One half of a water turbine that drives a pool cleaner's two walking levers, this piece is joined for good to its partner at the mid-plane, from which the distances here run along the shaft. The partner moves the other lever, half a turn apart from this one. A jet 28 mm wide and 14 mm thick strikes it at 4 m/s, centred 31 mm from the axis, for 0.085 N m at 613 rpm and 0.17 N m stalled, in a chamber with 40 mm of radius; between 35 and 42 mm the shaft must move a pair of rollers, 28.3 mm apart, by 3 mm each way, and from 53.5 to 61.5 mm it sits in a ball bearing of 10 mm bore. Only this end's housing has a groove, 5.5 mm wide, beyond the bearing, so that a reversed turbine can be refused; it runs flooded in chlorinated water, and 100,000 are made a year.

The jet covers radii from 24 to 38 mm, so eight curved vanes run from a 34 mm hub out to 38 mm, closed at the side by a disc 76 mm across. Splitting the turbine at mid-plane lets vanes and hollow shaft draw straight off one core. Acetal is stiff, runs wet and welds to itself; the hub has a socket for the partner's tongue, and the vanes stop 0.15 mm short so that they pass while the joint is spun. The spin must stop with the two eccentrics half a turn apart.

An eccentric of 28 mm, set 3 mm off the axis, fills the gap between the rollers. If one lever takes the whole stalled torque at mid-stroke, it pushes with 0.17 / 0.003 = 57 N. The bearing then carries 48 N, and 15 mm away the hollow 14 mm neck sees about 3 MPa.

Crush ribs on the journal grip the bearing without machining. Two holes, with two opposite them in the partner, flood the hollow; at most about 5 cm³ of air stays above their edges, and lifts by only 0.05 N. A 4 mm pin on the end finds the groove.

The model, in FreeCAD:

```python
"""Left turbine half. As moulded, its socket has a lead-in and then a shear bead, which the other half's tongue melts into the trap at its end."""

import math
import FreeCAD as App
import Part
from FreeCAD import Vector

THIN = 2.5
FINE = 0.6  # degrees: ribs and bores
SLIP, LAND = 0.15, 2.9  # a close clearance, and the length that is left without draft for a fit
TONGUE_H = 2
FLOOD_HOLE_D = 3.5
TURBINE_D, TURBINE_W, TURBINE_HUB_D, VANES = 76, 48, 34, 8
ECCENTRIC_D, THROW, ECCENTRIC_X = 28, 3, 42.5
NECK_D, BEARING_X, GUIDE_PIN_D = 14, 53.5, 4
WELD_D, SHEAR_BEAD, FLOOD_R = 31.7, 0.3, 10.4  # the spin weld and its interference a side; where the flood holes lie
BEARING = (10, 26, 8)
JOURNAL_RIBS, RIB_GRIP = 12, 0.08  # crush ribs keep the inner races from creeping, and the seats keep them on

UP = Vector(0, 0, 1)


def tan(degrees):
    return math.tan(math.radians(degrees))


def polar(r, degrees):
    return r * math.cos(math.radians(degrees)), r * math.sin(math.radians(degrees))


def post(at, d, z0, z1, draft=FINE):
    """A boss, pin or hole of diameter d at z0; it narrows toward z1 by the draft."""
    height, base, way = abs(z1 - z0), Vector(at[0], at[1], z0), Vector(0, 0, z1 - z0)
    if draft:
        solid = Part.makeCone(d / 2, d / 2 - height * tan(draft), height, base, way)
    else:
        solid = Part.makeCylinder(d / 2, height, base, way)
    return solid.rotated(base, UP, 15)  # keeps the seam clear of the vanes and ribs


def journal(bore, z0, z1):
    """The stub for a bearing: a ribbed land at the shoulder z0, then draft, then a lead-in."""
    crests = post((0, 0), bore + RIB_GRIP, z0, z0 + LAND, 0).common(post((0, 0), bore - 0.6, z0 + LAND, z0, -30))
    rib = Part.makeBox(bore * 3 / 4, 1.2, z1 - z0, Vector(bore / 4, -0.6, z0))
    ribs = [crests.common(rib.rotated(Vector(), UP, 360 * k / JOURNAL_RIBS)) for k in range(JOURNAL_RIBS)]
    core = post((0, 0), bore - 0.2, z0, z1).common(post((0, 0), bore - 1, z1, z0, -45))
    return core.fuse(ribs).removeSplitter()


def flood_holes(throw):
    """Through the eccentric's end. The two halves have them on opposite sides, so that water comes in below while the air leaves above."""
    return [post(polar(math.copysign(FLOOD_R, throw), turn), FLOOD_HOLE_D, ECCENTRIC_X - THIN - 1, ECCENTRIC_X + 1) for turn in (45, 135)]


def curved_vane(hub, r, z0, z1):
    """A vane between two arcs at z0; it narrows toward z1, and its root ends inside the hub's wall."""
    hollow = Part.Circle(Vector(hub - 1.5, -1.4, 0), Vector((hub + r) / 2, -0.4, 0), Vector(r - 0.9, -4.6, 0))
    crown = Part.Circle(Vector(r - 0.3, -1.9, 0), Vector((hub + r) / 2, 2.4, 0), Vector(hub - 1.5, 1.4, 0))
    # the strip from the root to the drafted tip
    tip, edge = Vector(r - 0.9, -4.6, z0), Vector(0.6, 2.7, 0)
    root = Vector(hub - 2.5, -4.6, z0)
    drop = Vector(0, 0, z1 - z0)
    lean = Vector(abs(z1 - z0) * tan(FINE) * edge.Length / edge.y, 0, 0)
    profile = Part.Face(Part.makePolygon([root, tip, tip + drop - lean, root + drop, root]))
    strip = profile.translated(edge * -1).extrude(edge * 5)
    outer = post((crown.Center.x, crown.Center.y), 2 * crown.Radius, z0, z1)
    inner = post((hollow.Center.x, hollow.Center.y), 2 * hollow.Radius, z0, z1, -FINE)
    return strip.common(outer).cut(inner)


def turbine_half(throw):
    """Half the vanes, a side disc, an eccentric and a journal."""
    side, r, hub = TURBINE_W / 2 - THIN, TURBINE_D / 2, TURBINE_HUB_D / 2
    end = BEARING_X + BEARING[2]
    disc = post((0, 0), TURBINE_D, side, side + THIN, 0)
    vane = curved_vane(hub, r, side, SLIP)  # the vanes pass each other while the hub is welded
    vanes = [vane.rotated(Vector(), UP, 360 * k / VANES) for k in range(VANES)]
    half = disc.fuse(vanes + [
        post((0, 0), TURBINE_HUB_D + 0.4, side, 0),
        post((0, throw), ECCENTRIC_D + 0.2, side + THIN, ECCENTRIC_X),
        post((0, 0), NECK_D + 0.2, ECCENTRIC_X, BEARING_X),
        journal(BEARING[0], BEARING_X, end),
    ]).removeSplitter()
    half = half.cut([
        post((0, 0), TURBINE_HUB_D - 2 * THIN + 0.6, 0, side),
        post((0, throw), ECCENTRIC_D - 2 * THIN, side, ECCENTRIC_X - THIN),
        post((0, 0), NECK_D - 2 * THIN, ECCENTRIC_X - THIN, BEARING_X - THIN),
        post((0, 0), BEARING[0] - 2 * THIN, BEARING_X - THIN, end - THIN),
    ] + flood_holes(throw))
    return half.removeSplitter()


welded = True

half = turbine_half(THROW)
half = half.fuse(post((0, 0), GUIDE_PIN_D, BEARING_X + BEARING[2], BEARING_X + BEARING[2] + 7))  # the long pin that prevents reversed fitting
if welded:
    half = half.cut(post((0, 0), WELD_D, 0, TONGUE_H, 0))
else:
    half = half.cut([post((0, 0), WELD_D + 0.1, 0, 0.6, 0), post((0, 0), WELD_D - 2 * SHEAR_BEAD, 0, TONGUE_H + 0.5, 0)])

result = half.removeSplitter()
Part.show(result)
```
